A removable Ø272 mm lid, carrying a 2.6 kg battery, needs a firm seat under the top of an aircraft's body shell. The shell's opening is Ø272.6 mm. Its flat underside reaches radius 140 mm in the hollows between the arms and 160 mm along the eight arms, which lie at 22.5° and every 45° onward.

Eight upright ribs, one per arm, end in tabs 14 mm wide, 3 mm thick and 1.8 mm high at radius 129 mm. Four M3 lid screws stand at radius 129 mm, at 45° and every 90° onward. They enter knurled nuts made for a 4.2 mm hole and pressed in from below. A hard landing triples the battery's 26 N, and each rib may bring up to 73 N, shared with the floor below. The equipment bay must stay reachable through the middle. 60 a year.

Seat, rib anchor and nut carrier can be one flat ring, routed from 2 mm phenolic laminate. It is stiff, bonds well and takes the knurled nuts in plain 4.2 mm holes.

The bore is 244 mm, so the lid rests on a band 14 mm wide and the bay stays open. The basic outside diameter is 278 mm, which keeps clear of the shell's rounded corner in the hollows. There the ring overlaps the shell by only 2.7 mm, too little for a sound bond by itself. Eight round lobes, Ø36 mm, therefore reach out along the arms to radius 156 mm, where the shell has room. 3 mm fillets ease the lobes into the rim.

The rib slots are 3.2 mm wide for 3 mm tabs. The tabs are lower than the ring is thick, so nothing stands up under the lid.

The part in FreeCAD (millimetres):

```python
"""Deck ring."""

import math
import FreeCAD as App
import Part
from FreeCAD import Vector

ARMS = 8
SECTOR = 360 / ARMS
BOND = 0.1  # glue line
PLATE = 2
LID_SCREW_R = 129
DECK_D, DECK_BORE, DECK_LOBE, DECK_LOBE_R = 278, 244, 36, 138
RIB_R = 129
RIB_T = 3
RIB_TAB = 14


def polar(r, angle):
    return Vector(r * math.cos(math.radians(angle)), r * math.sin(math.radians(angle)), 0)


def circle_of(r, count, start=0):
    return [polar(r, start + 360 * k / count) for k in range(count)]


LID_SCREW_AT = circle_of(LID_SCREW_R, 4, 45)


def arc(a, b, c):
    return Part.Arc(a, b, c).toShape()


def deck_outline():
    """Disc with lobes, the corners between them rounded by RIB_T."""
    deck_r, lobe_r = DECK_D / 2, DECK_LOBE / 2
    # Each fillet's centre lies RIB_T outside both the disc and the lobe
    centre_r = deck_r + RIB_T
    spread = math.degrees(math.acos(
        (DECK_LOBE_R**2 + centre_r**2 - (lobe_r + RIB_T)**2) / (2 * DECK_LOBE_R * centre_r)))

    def corner(angle, side):
        """Fillet's end on the disc, its middle and its end on the lobe."""
        lobe = polar(DECK_LOBE_R, angle)
        centre = polar(centre_r, angle + side * spread)
        on_deck = polar(deck_r, angle + side * spread)
        on_lobe = lobe + (centre - lobe) * (lobe_r / (lobe_r + RIB_T))
        inward = (on_deck + on_lobe) * 0.5 - centre
        return on_deck, centre + inward * (RIB_T / inward.Length), on_lobe

    edges = []
    for k in range(ARMS):
        angle = SECTOR / 2 + k * SECTOR
        deck_1, mid_1, lobe_1 = corner(angle, -1)
        deck_2, mid_2, lobe_2 = corner(angle, 1)
        edges += [
            arc(deck_1, mid_1, lobe_1),
            arc(lobe_1, polar(DECK_LOBE_R + lobe_r, angle), lobe_2),
            arc(lobe_2, mid_2, deck_2),
            arc(deck_2, polar(deck_r, angle + SECTOR / 2), polar(deck_r, angle + SECTOR - spread)),
        ]
    return Part.Wire(edges)


def rib_slots():
    r = RIB_T / 2 + BOND
    y = RIB_TAB / 2
    a, b = Vector(RIB_R + r, -y, 0), Vector(RIB_R + r, y, 0)
    c, d = Vector(RIB_R - r, y, 0), Vector(RIB_R - r, -y, 0)
    outline = Part.Wire([
        Part.LineSegment(a, b).toShape(),
        arc(b, Vector(RIB_R, y + r, 0), c),
        Part.LineSegment(c, d).toShape(),
        arc(d, Vector(RIB_R, -y - r, 0), a),
    ])
    slot = Part.Face(outline).extrude(Vector(0, 0, PLATE))
    return [slot.rotated(Vector(0, 0, 0), Vector(0, 0, 1), SECTOR / 2 + k * SECTOR)
            for k in range(ARMS)]


BROACH_HOLE = 4.2

part = Part.Face(deck_outline()).extrude(Vector(0, 0, PLATE))
part = part.cut(Part.makeCylinder(DECK_BORE / 2, PLATE))
for slot in rib_slots():
    part = part.cut(slot)
for p in LID_SCREW_AT:
    part = part.cut(Part.makeCylinder(BROACH_HOLE / 2, PLATE, p))

result = part
Part.show(result)
```
